The battery cover of a service robot lifts off for service, and this upright bracket holds it by its back wall; 100 are needed a year. Let the datum be the floor plate's top at the cover's inner face, x sideways and z up. The cover's 3 mm wall takes two M4 screws from behind at x ±16, z 86, and the 6 mm floor plate passes two M5 screws from below at x ±16, 5 mm in front of the inner face. Switches behind the wall leave room up to z 105, and a battery strap ends 24 mm in front of it. Staff strike a stop button on the cover, so allow for 100 N fore and aft at the M4 screws.

The bracket needs threads in its face and in its foot, so plain 10 mm aluminium plate, milled in two set-ups, does the job without a bent or welded foot. The M5 screws enter the middle of its lower edge.

It is 48 mm wide and 94 mm high, below the switches and 14 mm clear of the strap. The M4 threads go right through, so M4 × 12 screws have 9 mm of engagement and the cover can come off many times. The M5 × 16 screws reach 10 mm into the foot.

A window of 30 × 54 mm leaves two legs of 9 mm. A blow of 100 N at the cover's screws bends them at the window's lower edge with 100 × 64 / 300 = 21 MPa. At the foot it pulls each M5 screw with about 100 × 86 / 5 / 2 = 860 N, well within its strength.

CAD program (FreeCAD, mm):

```python
"""Hump lug: the bracket that holds the battery cover. It is drawn lying on its back, from the same datum: x runs sideways, y up from the floor plate's top, and z forward from the cover's inner face."""

import FreeCAD as App
import Part
from FreeCAD import Vector

CHASSIS_Z, CHASSIS_T = 112, 6
PLATE = 10
BACK = Vector(0, 1, 0)
THREAD_PITCH = {2: 0.4, 2.5: 0.45, 3: 0.5, 4: 0.7, 5: 0.8, 6: 1, 8: 1.25}


def upright(shape):
    """The straight edges along z."""
    return [e for e in shape.Edges if e.BoundBox.ZLength > 1 and e.BoundBox.XLength < 0.01 and e.BoundBox.YLength < 0.01]


def oblong(x0, x1, y0, y1, r):
    block = Part.makeBox(x1 - x0, y1 - y0, PLATE, Vector(x0, y0, 0))
    return block.makeFillet(r, upright(block))


def tapped(d, length, grip, at, spare=1.5):
    """A blind thread at its major diameter, running back from at. It is drilled three pitches deeper."""
    pitch, deep = THREAD_PITCH[d], length - grip + spare
    core = (d - pitch) / 2
    end = deep + 3 * pitch
    corners = [(0, -0.1), (d / 2, -0.1), (d / 2, deep), (core, deep), (core, end), (0, end + 0.6 * core)]
    points = [at + Vector(r, y, 0) for r, y in corners]
    section = Part.Face(Part.makePolygon(points + points[:1]))
    return section.revolve(at, BACK, 360)


CHASSIS_TOP = CHASSIS_Z + CHASSIS_T


def make_hump_lug():
    lug = Part.makeBox(48, 94, PLATE, Vector(-24, 0, 0))
    lug = lug.makeFillet(6, [e for e in upright(lug) if e.CenterOfMass.y > 93])
    tools = [oblong(-15, 15, 22, 76, 8)]
    for x in (-16, 16):
        tools.append(Part.makeCylinder(4 / 2, PLATE + 0.2, Vector(x, 204 - CHASSIS_TOP, -0.1)))
        tools.append(tapped(5, 16, CHASSIS_T, Vector(x, 0, PLATE / 2)))
    return lug.cut(tools)


result = make_hump_lug()
Part.show(result)
```
